This cover keeps mud off a wheel drive's chain; an outdoor robot has four, so 160 a year. It stands on a flat wall. From the axle's centre, with x toward the motor sprocket, the chain sweeps 53 mm round the axle and 23 mm round (77, -27), and a bracket of 40 mm radius and 29.6 mm height stands at (127.5, 0). A bearing housing, 84 mm across, begins 44 mm above the wall round the axle and should be lapped. The chain must be reachable by hand near (77, -25). One shape serves two positions, with x rising at 44 or at 108 degrees. In either, the floor is 59 mm below the axle, water must drain at the lowest point, and a screw head, 9.5 mm across and 2.75 mm high, stands on the wall, at (-19, 51) or (8, -54).

Three circles joined by tangents give the outline: 57.5 mm round the axle, 28 mm round the chain's bulge and 44 mm round the bracket. With a 2.5 mm wall the chain has about 2 mm of air and the bracket 1.5 mm, and the case still clears the floor by 1.5 mm.

It is 34 mm high, which leaves 1.9 mm over the bracket. Round the axle a collar, bored 85 mm, rises to 47 mm and laps 3 mm over the housing with a 0.5 mm gap, so nothing rubs.

To serve both positions, each case has both notches for the screw head, 11 mm wide and 3.3 mm deep, and both drains, 6 mm wide. A 36 mm hole, closed by a plug, gives access to the chain. Three ears, 6 mm thick, take M4 screws.

A skirt with collar, ears and notches would need a costly mould for 160 a year, so it is printed in PA12 powder, which also stands chain oil.

The part in OpenSCAD (millimetres):

```openscad
// Chain case. Its skirt stands on the wall at z = 0, and its collar laps over the outer housing.

$fn = 180;
eps = 0.01;

TYRE_D = 330;
WHEELBASE = 500;
AXLE_Z = TYRE_D / 2;
WALL_IN = 110;
WALL_T = 6;
SIDE_IN = 168;
WALL_OUT = WALL_IN + WALL_T;
WALL_END = 309;
PANEL_MID = 207;
STUB = 20;
STUB_SCREW_PITCH = 36;
CENTRES = 127.5;
// slope from axle to motor sprocket; the high one leans the other way, so its x rises at 180 - 72 = 108 degrees
LOW_ANGLE = 44;
HIGH_ANGLE = 72;
IDLER_AT = [77, -12.3];
IDLER_TRAVEL = 15;
CASE_R = 57.5;
CASE_PINION_R = 44;
CASE_IDLER_R = 28;
CASE_T = 2.5;
CASE_H = 34;
CASE_LAP = 3;
CASE_PLAY = 0.5;
CASE_CHAMFER = 1.5;
CASE_EARS = [[15, 65], [60, -64], [CENTRES + 51, 0]];
CASE_EAR_D = 14;
CASE_EAR_T = 6;
CASE_NOTCH = [11, 3.3];  // diameter, height
CASE_DRAIN = 6;
PEEP_AT = [IDLER_AT[0], -25];
PEEP_D = 36;
OUTER_FLANGE_D = 84;
OUTER_FLANGE_T = 8;
CLEAR_M4 = 4.5;

// Axle position and case angle, low and high
STATIONS = [
    [[-WHEELBASE / 2, AXLE_Z], LOW_ANGLE],
    [[WHEELBASE / 2, AXLE_Z], 180 - HIGH_ANGLE]
];
// The lower stub screw at each end of the wall
STUB_SCREWS = [for (i = [-1, 1]) [i * (WALL_END - STUB / 2), PANEL_MID - STUB_SCREW_PITCH / 2]];

// The axle sprocket, the idler at the end of its travel, and the bracket: centre, radius
CASE_CIRCLES = [
    [[0, 0], CASE_R],
    [IDLER_AT - [0, IDLER_TRAVEL], CASE_IDLER_R],
    [[CENTRES, 0], CASE_PINION_R]
];

collar = OUTER_FLANGE_D + 2 * CASE_PLAY;
reach = SIDE_IN - OUTER_FLANGE_T + CASE_LAP - WALL_OUT;

// A band round the three circles, chamfered at the top
module case_body() {
    hull()
        for (c = CASE_CIRCLES)
            translate(c[0]) {
                cylinder(r = c[1], h = CASE_H - CASE_CHAMFER);
                translate([0, 0, CASE_H - CASE_CHAMFER])
                    cylinder(r1 = c[1], r2 = c[1] - CASE_CHAMFER, h = CASE_CHAMFER);
            }
}

module case_cavity() {
    translate([0, 0, -eps])
        linear_extrude(CASE_H - CASE_T + eps)
            hull()
                for (c = CASE_CIRCLES)
                    translate(c[0]) circle(r = c[1] - CASE_T);
}

module case_ear(ear) {
    inward = [min(ear[0], CENTRES), 0] - ear;
    linear_extrude(CASE_EAR_T)
        hull() {
            translate(ear) circle(d = CASE_EAR_D);
            translate(ear + inward / norm(inward) * CASE_EAR_D) circle(d = CASE_EAR_D);
        }
}

module hole(at, d) {
    translate([at[0], at[1], -1]) cylinder(d = d, h = reach + 2);
}

difference() {
    union() {
        case_body();
        for (ear = CASE_EARS) case_ear(ear);
        translate([0, 0, CASE_H - eps])
            cylinder(d = collar + 2 * CASE_T, h = reach - CASE_H + eps);
    }
    case_cavity();

    hole([0, 0], collar);
    hole(PEEP_AT, PEEP_D);
    for (ear = CASE_EARS) hole(ear, CLEAR_M4);

    // In the low position and in the high one, a notch fits over the screw head on the wall, and a drain lies straight under the axle
    for (k = [0, 1])
        rotate([0, 0, -STATIONS[k][1]])
            translate([0, 0, -eps]) {
                translate(STUB_SCREWS[k] - STATIONS[k][0])
                    cylinder(d = CASE_NOTCH[0], h = CASE_NOTCH[1] + eps);
                translate([0, CASE_T / 2 - CASE_R])
                    cylinder(d = CASE_DRAIN, h = CASE_NOTCH[1] + eps);
            }
}
```
